A controller sits in a 113 mm square cut-out of a 1.5 mm steel panel, inside an outdoor cabinet. Its 120 mm front rim bears on the panel. Your part works at the back of its plastic case and draws that rim tight.

Take the point of the case's flat back that lies behind the cut-out's centre as datum, right and up in mm. The panel's rear face is 73.5 in front of it.

- The case has four posts for 2.9 mm tapping screws, at (±47, ±6).
- A moulding stub may stand at the centre; leave a 7 mm circle free.
- Air slots begin 13 above the centre, and the back ends 16.8 below it.
- Two M4 × 80 screws at (±61, 0) push against the panel, beside its cut-out. They are tightened to 0.15 N·m, and need a thread in your part.

There is ample room to both sides and behind. The air is damp at times. Quantity: 200 a year.

A flat strap across the case does the job, with a jack screw at each end. At 0.15 N·m an M4 screw pushes with about 0.15 / (0.2 × 0.004) = 190 N. It acts 14 mm outside the case's posts, which bends the strap with 2.6 N·m.

The weakest section is at the 7 mm hole that clears the moulding stub: 17 mm wide and 3 mm thick. There the stress is 2,630 / (17 × 3² / 6) = 103 MPa. In 2 mm sheet it would be 232 MPa, and plain galvanised steel could stay bent.

The strap is 24 mm wide, so it ends 1 mm short of the air slots and stays on the case's back. Its length of 138 mm leaves 8 mm beyond each jack screw.

The 5.4 mm end holes take pressed-in M4 nuts. Set on the side toward the panel, they are pushed into the strap by the load. Four 3.4 mm holes pass the tapping screws.

It is laser-cut from galvanised sheet and tumbled. It needs no bends.

CAD program (build123d, mm):

```python
"""Controller clamp. A strap across the back of the case; a long screw at each end bears on the panel, at 0.15 N m, and draws the bezel tight"""

from build123d import *

CLEAR = {3: 3.4, 4: 4.5, 5: 5.5, 6: 6.6, 12: 13}
CLINCH_HOLE = {4: 5.4, 5: 6.4, 6: 8.7}
CLAMP_W = 24
CLAMP_T = 3
CLAMP_L = 138
CLAMP_RELIEF = 7
CLAMP_JACK = 61
CLAMP_HOLES = [(x * 47, y * 6) for x in (-1, 1) for y in (-1, 1)]

with BuildPart() as clamp:
    with BuildSketch():
        RectangleRounded(CLAMP_L, CLAMP_W, 5)
        Circle(CLAMP_RELIEF / 2, mode=Mode.SUBTRACT)  # over the stub of the case's gate
        with Locations(*CLAMP_HOLES):
            Circle(CLEAR[3] / 2, mode=Mode.SUBTRACT)
        with GridLocations(2 * CLAMP_JACK, 0, 2, 1):
            Circle(CLINCH_HOLE[4] / 2, mode=Mode.SUBTRACT)
    extrude(amount=-CLAMP_T)

result = clamp.part
```
